Under each front motor pod of a quadcopter, one piece has to close the pod and carry a folding leg. Datum: motor axis at the arm's underside, x outward, z up.

- Pod: round opening, 25 mm inside, lower rim at z = -2.1. Its floor's underside is at z = 9.8. Two M2 x 5 motor screws with 4.8 mm heads pass at (-4, ±6.9); the floor is 1.5 thick and the motor's thread starts above it.
- Leg: turns on a 2 x 12 mm steel pin, knurled to 2.2 mm at one end, along y at x = 2.2, z = 0.8. Its knuckle is 5.6 wide, with a 1 mm rubber washer each side to be squeezed to 0.8. It folds 90° toward -x. Down, its top rests at z = -2.1.
- A springy finger on the leg, 5.2 wide, has its barb's tip at x = 10.3, z = 4.5, and must snap in when the leg is down.

A landing puts 6 N up through the foot. Outdoors; 120,000 a year.

The two motor screws pass through the pod anyway, so they hold this piece as well and it needs none of its own. It is moulded in PC-ABS, which is tough enough for knocks on the leg.

A disc, 24.85 mm across and 1.5 thick, closes the pod. Two hollow towers rise from it to the pod's floor. Each has 1.3 mm of plastic under the screw head, so a 5 mm screw still reaches 5 - 1.3 - 1.5 = 2.2 mm into the motor.

Two lugs stand 7.2 mm apart: the 5.6 mm knuckle plus two washers at 0.8. The pin's holes are 1.98 mm for a press fit: the 2.2 mm knurl bites (2.2 - 1.98) / 2 = 0.11 mm into one lug all round and holds the pin. The plain part is only 0.02 mm tight, less than a moulded hole varies, and can't be relied on to hold. The disc's underside is the leg's stop, so a landing load goes straight up into it and not through the finger.

On the outer side a wall surrounds the finger. Its nose at x = 10.1, z = 4.2 bends the finger by 0.33 mm as the barb passes. A slot toward -x lets the leg swing.

The part in build123d (millimetres):

```python
"""Leg bracket. Closes a front pod from below, and carries the leg between two lugs."""

import math
from itertools import pairwise
from build123d import *

DRAFT = 0.7
POD_D = 27.4
POD_DROP = 2.1
FRONT_RIM = 14.3
SEAT_DEEP, POD_FLOOR = 3, 1.5
MOTOR_SCREW_HEAD = 4.8  # a washer head: 14 MPa on the plastic at 200 N
LEG_PIVOT, LEG_PIN = (2.2, 0.8), (2, 12)
FIN_HALF = 2.8
WASHER_GAP = 0.8
LEG_PIN_TIGHT = 0.02
DETENT_HALF = 2.6
CATCH, CATCH_WALL = (10.1, 4.2), 11.2  # the bracket's nose, which bends the finger by 0.33
MOTOR_HOLES = [(8 * math.cos(math.radians(a)), 8 * math.sin(math.radians(a))) for a in (0, 120, 240)]  # M2 on a circle of 16


def lean(height, angle=DRAFT):
    return abs(height) * math.tan(math.radians(angle))


def rect(x0, x1, y0, y1, r=0):
    return [(x0, y0, r), (x1, y0, r), (x1, y1, r), (x0, y1, r)]


def cut(*shapes):
    add(list(shapes), mode=Mode.SUBTRACT)


def contour(corners, z, inset):
    """The lines and arcs round a polygon of (x, y, radius), with every side moved in by inset."""
    points = [Vector(c[0], c[1], z) for c in corners]
    way = math.copysign(1, sum(a.cross(b).Z for a, b in zip(points, points[1:] + points[:1])))
    ends = []
    for k, corner in enumerate(corners):
        come, go = (points[k] - points[k - 1]).normalized(), (points[(k + 1) % len(points)] - points[k]).normalized()
        turn = math.atan2(come.cross(go).Z, come.dot(go))
        inward = Vector(0, 0, way).cross(come + go).normalized()
        tip, bulge = points[k] + inward * (inset / math.cos(turn / 2)), math.copysign(1, turn * way)
        r = max(corner[2] - bulge * inset, 0.1) if len(corner) > 2 and corner[2] else 0
        run = r * math.tan(abs(turn) / 2)
        ends.append((tip - come * run, tip + inward * (bulge * r * (1 / math.cos(turn / 2) - 1)), tip + go * run, r))
    edges = []
    for (start, middle, end, r), following in zip(ends, ends[1:] + ends[:1]):
        if r:
            edges.append(Edge.make_three_point_arc(start, middle, end))
        edges.append(Edge.make_line(end, following[0]))
    return edges


def tapered(corners, *levels, at=Plane.XY):
    """A prism with draft and bevels: the outline, moved in by each level's (z, inset)."""
    rings = [contour(corners, z, inset) for z, inset in levels]
    faces = [Face(Wire(rings[0])), Face(Wire(rings[-1]))]
    for low, high in pairwise(rings):
        for a, b in zip(low, high):
            if a.geom_type == GeomType.LINE:
                faces.append(Face(Wire.make_polygon([a @ 0, a @ 1, b @ 1, b @ 0])))
            elif math.hypot(*tuple(a.arc_center - b.arc_center)[:2]) < 1e-5:
                faces.append(Face.revolve(Edge.make_line(a @ 0, b @ 0), math.degrees(a.length / a.radius), Axis(a.arc_center, (a % 0).cross(a % 0.5))))
            else:
                faces.append(Face.make_surface_from_curves(a, b))
    return Solid(Shell(faces)).transform_shape(at.reverse_transform)


def drafted(corners, small, large, inset=0, angle=DRAFT, at=Plane.XY):
    """A rib or pocket that has the outline at the level small, and opens toward the level large."""
    return tapered(corners, (small, inset), (large, inset - lean(large - small, angle)), at=at)


FRONT = Plane.XZ  # a front view (x, z); its levels are -y


def along(corners, y0=-130, y1=130, inset=0):
    """A front view (x, z), run through along y."""
    return tapered(corners, (-y0, inset), (-y1, inset), at=FRONT)


def block(x0, x1, y0, y1, z0, z1):
    return Solid.make_box(x1 - x0, y1 - y0, z1 - z0, Plane((x0, y0, z0)))


def rod(x, y, d, z0, z1, at=Plane.XY):
    return Solid.make_cylinder(d / 2, abs(z1 - z0), Plane(at.from_local_coords((x, y, min(z0, z1))), at.x_dir, at.z_dir))


def boss(x, y, d, small, large, angle=DRAFT, at=Plane.XY):
    """A round post or hole of diameter d at the level small, with draft toward the level large."""
    way = at.z_dir * math.copysign(1, large - small)
    return Solid.make_cone(d / 2, d / 2 + lean(large - small, angle), abs(large - small), Plane(at.from_local_coords((x, y, small)), at.x_dir, way))


def pod_floor(rim):
    return rim - SEAT_DEEP - POD_FLOOR


def cap_towers(rim, root):
    return [boss(x, y, MOTOR_SCREW_HEAD + 2.2, pod_floor(rim), root, angle=1) for x, y in MOTOR_HOLES[1:]]


def cap_recesses(rim):
    return [boss(x, y, MOTOR_SCREW_HEAD + 0.2, pod_floor(rim) - 1.3, -7, angle=0.8) for x, y in MOTOR_HOLES[1:]]


slot, (x, z) = FIN_HALF + WASHER_GAP, LEG_PIVOT
with BuildPart() as bracket:
    add(rod(0, 0, POD_D - 2.55, -POD_DROP, -POD_DROP + 1.5))
    add(cap_towers(FRONT_RIM, -POD_DROP + 0.5))
    lug = along([(x - 3.4, -POD_DROP + 0.5), (x + 3.4, -POD_DROP + 0.5), (x + 2.8, z + 2.8, 2.5), (x - 2.8, z + 2.8, 2.5)])
    lug &= tapered(rect(-9, 9, slot, LEG_PIN[1] / 2), (-POD_DROP, -lean(z + POD_DROP)), (z + 3, lean(3)))
    add([lug, lug.mirror(Plane.XZ)])
    # a wall round the leg's finger, with the nose that catches it
    (tip, peak), top = CATCH, CATCH[1] + 0.7
    add(drafted(rect(x + 4.6, 14, -DETENT_HALF - 1.4, DETENT_HALF + 1.4), top, -POD_DROP + 0.5) & boss(0, 0, POD_D - 2.75, top, -POD_DROP, angle=0.5))
    cut(drafted(rect(x, CATCH_WALL, -DETENT_HALF - 0.3, DETENT_HALF + 0.3), top + 1, -3, angle=0.5) - along([(tip, peak), (tip + 0.8, top), (12, top), (12, peak - 3.1)], -4, 4))
    cut(block(x - 3.4, x + 4.6, -slot, slot, -3, 0), drafted(rect(-14, 0, -FIN_HALF - 0.3, FIN_HALF + 0.3), -3, 14, angle=0.5))
    cut(*cap_recesses(FRONT_RIM), *[rod(x, y, 2.2, 0, 14) for x, y in MOTOR_HOLES[1:]])
    cut(rod(x, z, LEG_PIN[0] - LEG_PIN_TIGHT, -6.1, 6.1, FRONT))

result = bracket.part
```
